Design the watertight box for a robot's forward camera, for 5 m depth in salt water. It also carries the mast's upper part. Ten a year.

Datum: middle of the front face; x sideways, y back, z up.

- Front: a flat pane, 55 mm square, on a gasket, with twelve M3 screws at 15 mm pitch round a 45 mm square.
- Camera: stands 33.5 mm forward from the inner back wall on M3 studs at x = ±7, z = −11; 22 mm wide, z = −15 to 13.
- Back: an M10 connector with 10 mm of thread at x = 0, z = 2.
- Below, at z = −27.5: a post's sealing flange, 34 mm across, centred at y = 20; an M16 x 1 stem there pulls with 6 kN, and leads rise through it. A 3 mm dowel enters 6 mm at y = 34.
- Sides: M3 screws for lamps at y = 31, z = ±21.5.
- Top, at z = 27.5: M4 studs, 8 mm long, at x = ±22, y = 21 and 41, up to 305 N pull each.

Every face has threads or a seal, so the box is milled from one block of 6061; a built-up box would add seams to seal.

It is 55 mm square and 47 mm deep. The cavity is 33 mm square and 35 mm deep, which holds the camera with 1.5 mm to spare behind the front face. Its corners have a 5.5 mm radius, so that a stout cutter reaches the bottom.

The 11 mm walls are set by the threads, as 50 kPa hardly loads them. The front screws have 4.5 mm of metal towards the cavity. The M4 and the lamps' M3 threads stand beside the cavity, not over it, so they are blind and can't leak.

The 12 mm back takes the connector's whole thread. In the floor, 11 mm of M16 x 1 thread carry the 6 kN at about 22 MPa in shear. The hole opens into the cavity for the leads, inside the post's seal. The dowel has a blind seat.

CAD program (build123d, mm):

```python
"""Camera housing. A box that is open to the front; the origin is the middle of its front face, and y runs back."""

import math
from build123d import *

PITCH = {3: 0.5, 4: 0.7, 5: 0.8, 6: 1, 8: 1.25, 10: 1.5, 12: 1.75}
TAP_DRILL = {3: 2.5, 4: 3.3, 5: 4.2, 6: 5, 8: 6.8, 10: 8.5}
SIDE_ANGLES = (0, 90, 180, 270)
MAST_Y = -105
POST_FLANGE_T = 4
POST_PIN_Y = 14
POST_PIN_L = 10
POST_PIN_SEAT = 2.98
POST_PIN_DRILL = 2.8
POST_PIN_SUNK = POST_PIN_L - POST_FLANGE_T
STEM_D = 16
CAMERA_Y, CAMERA_W, CAMERA_DEEP, CAMERA_CORNER = -125, 55, 47, 3
CAVITY_W, CAVITY_DEEP, CAVITY_R = 33, 35, 5.5  # width, depth and corner radius
CAMERA_WALL = (CAMERA_W - CAVITY_W) / 2
BEZEL_PITCH = 15
LENS_Z = 2
PLATE_SCREWS = ((-7, -11), (7, -11))
LAMP_SCREW_Y = -94
BRACKET_PITCH = 43
SPACERS = [(x, y) for x in (-22, 22) for y in (-104, -84)]
UP = (Align.CENTER, Align.CENTER, Align.MIN)


def polar(r, angle):
    return r * math.cos(math.radians(angle)), r * math.sin(math.radians(angle))


def turned(points, angles):
    """The points, copied about the origin by each angle."""
    return [polar(math.hypot(x, y), math.degrees(math.atan2(y, x)) + a) for a in angles for x, y in points]


BEZEL_BOLTS = turned([(BEZEL_PITCH * k, 1.5 * BEZEL_PITCH) for k in (-0.5, 0.5, 1.5)], SIDE_ANGLES)


def section(*points):
    """Half a section, as (radius, z), to revolve about z."""
    with BuildSketch(Plane.XZ) as half:
        with BuildLine():
            Polyline(*points, close=True)
        make_face()
    return half.sketch


def drill_depth(m, depth):
    """How deep the drill goes for a blind thread."""
    return depth + 2 * PITCH[m]


def tapped(m, depth):
    """The room of a blind thread and its drilled end, from z = 0 down."""
    r, end = TAP_DRILL[m] / 2, drill_depth(m, depth)
    with BuildPart() as hole:
        revolve(section((0, 0), (m / 2, 0), (m / 2, -depth), (r, -depth), (r, -end), (0, -end - r * math.tan(math.radians(20)))), Axis.Z)
    return hole.part


def camera_outline():
    with BuildSketch() as face:
        RectangleRounded(CAMERA_W, CAMERA_W, CAMERA_CORNER)
    return face.sketch


SMALL_TAP, SPACER_SEAT_TAP = 7.5, 9.5


def pin_seat():
    """The room of the post's dowel and its drilled end, from z = 0 up."""
    seat, r, end = POST_PIN_SEAT / 2, POST_PIN_DRILL / 2, POST_PIN_SUNK + 1
    with BuildPart() as hole:
        revolve(section((0, 0), (seat, 0), (seat, POST_PIN_SUNK), (r, POST_PIN_SUNK), (r, end), (0, end + r * math.tan(math.radians(20)))), Axis.Z)
    return hole.part


half, front, post_y = CAMERA_W / 2, Rot(90, 0, 0), MAST_Y - CAMERA_Y
with BuildPart() as housing:
    extrude(Plane.XZ * camera_outline(), amount=CAMERA_DEEP, dir=(0, 1, 0))
    with BuildSketch(Plane.XZ):
        RectangleRounded(CAVITY_W, CAVITY_W, CAVITY_R)
    extrude(amount=-CAVITY_DEEP, mode=Mode.SUBTRACT)
    with Locations(*[Pos(x, 0, z) * front for x, z in BEZEL_BOLTS], *[Pos(x, CAVITY_DEEP, z) * front for x, z in PLATE_SCREWS]):
        add(tapped(3, SMALL_TAP), mode=Mode.SUBTRACT)
    with Locations(*[Pos(s * half, LAMP_SCREW_Y - CAMERA_Y, t * BRACKET_PITCH / 2) * Rot(0, s * 90, 0) for s in (-1, 1) for t in (-1, 1)]):
        add(tapped(3, SMALL_TAP), mode=Mode.SUBTRACT)
    with Locations(*[(x, y - CAMERA_Y, half) for x, y in SPACERS]):
        add(tapped(4, SPACER_SEAT_TAP), mode=Mode.SUBTRACT)
    with Locations((0, post_y, -half)):
        Cylinder(STEM_D / 2, CAMERA_WALL, align=UP, mode=Mode.SUBTRACT)  # M16 x 1 for the stem, on the dry side of the seal
        with Locations((0, POST_PIN_Y)):
            add(pin_seat(), mode=Mode.SUBTRACT)
    with Locations(Pos(0, CAMERA_DEEP, LENS_Z) * front):
        Cylinder(5, CAMERA_DEEP - CAVITY_DEEP, align=UP, mode=Mode.SUBTRACT)  # M10 for the connector

result = housing.part
```
